A robot's head nods about a level axis above its neck. This part carries the head's base plate and straddles the neck's yoke.

Datum: the tilt axis, at the middle of the yoke.
- The yoke is 100 mm wide outside. Its top edges lie 44.4 mm above the axis.
- Left: a servo's disc ends 53 mm out, with four M3 threads on an 18 mm circle.
- Right: a pivot pin of 8 mm, whose head is held from outside by two M3 screws 17 mm apart.
- The head's plate lies 59 mm above the axis. Four M4 screws come down through it, 36 mm aside and 10 mm fore and aft.
- In that plate, 12 mm right of centre, a cable grommet hangs 2 mm down, 26.6 mm across.
- Travel: 18 degrees each way to the stops.
- Loads: 4.5 N m from the servo, 30 N sideways.
- 100 a year.

An upturned U of 3 mm aluminium sheet, bent twice, joins both pivots to the head's plate. 5052 bends at a radius of 3 mm without cracking. The pivot holes are finished after bending, so that they line up.

The legs stand 106 mm apart inside, which leaves 3 mm to the yoke on each side. The width of 44 mm comes from the nod. At 18 degrees the top's lower edge dips to 56 cos 18° - 22 sin 18° = 46.5 mm above the axis, 2 mm clear of the yoke. From about 57 mm of width it would strike.

If one leg takes the whole 30 N sideways, its bend sees 30 x 59 x 6 / (44 x 3²) = 27 MPa. The servo's 4.5 N m put 125 N on each of its four screws.

The top has four 5.4 mm holes for clinch nuts, so the plate is screwed on from above, and a 29 mm hole that clears the grommet. The legs' lower corners are rounded to 14 mm.

The part in CadQuery (millimetres):

```python
"""Head fork. Heights count from the floor: the tilt axis runs along X at z = 1255. +X is the robot's left, -Y its front."""

import cadquery as cq

TILT_Z = 1255
CLEAR = {3: 3.4, 4: 4.5, 5: 5.5, 6: 6.6, 3.5: 3.9, 4.2: 4.5}
CLINCH_D = 5.4
SHEET_T, SHEET_R = 3, 3
WAY_D = 25
HORN_PCD = 18
FORK_X = 53
FORK_W = 44
FORK_TOP = 1314
IDLER_D = 8
IDLER_PITCH = 17
HEAD_PLATE_SCREW, HEAD_WAY, HEAD_WAY_D = (36, 10), (-12, 0), WAY_D + 4


def block(x, top, r):
    """A block from the fork's lower end up to top, x to each side, its upper corners rounded."""
    bottom = TILT_Z - 16
    return (
        cq.Workplane("XY", origin=(0, 0, bottom))
        .box(2 * x, FORK_W, top - bottom, centered=(True, True, False))
        .edges("|Y and >Z")
        .fillet(r)
    )


t = SHEET_T
fork = block(FORK_X + t, FORK_TOP, SHEET_R + t).cut(block(FORK_X, FORK_TOP - t, SHEET_R))
fork = fork.edges("|X").edges("<Z").fillet(14)

left = cq.Workplane("YZ", origin=(FORK_X, 0, TILT_Z))
right = cq.Workplane("YZ", origin=(-FORK_X - t, 0, TILT_Z))
top = cq.Workplane("XY", origin=(0, 0, FORK_TOP - t))

result = (
    fork
    .cut(left.polarArray(HORN_PCD / 2, 45, 360, 4).circle(CLEAR[3] / 2).extrude(t))
    .cut(right.circle((IDLER_D + 0.1) / 2).extrude(t))
    .cut(right.pushPoints([(-IDLER_PITCH / 2, 0), (IDLER_PITCH / 2, 0)]).circle(3 / 2).extrude(t))
    .cut(top.rarray(2 * HEAD_PLATE_SCREW[0], 2 * HEAD_PLATE_SCREW[1], 2, 2).circle(CLINCH_D / 2).extrude(t))
    .cut(top.pushPoints([HEAD_WAY]).circle(HEAD_WAY_D / 2).extrude(t))
)
```
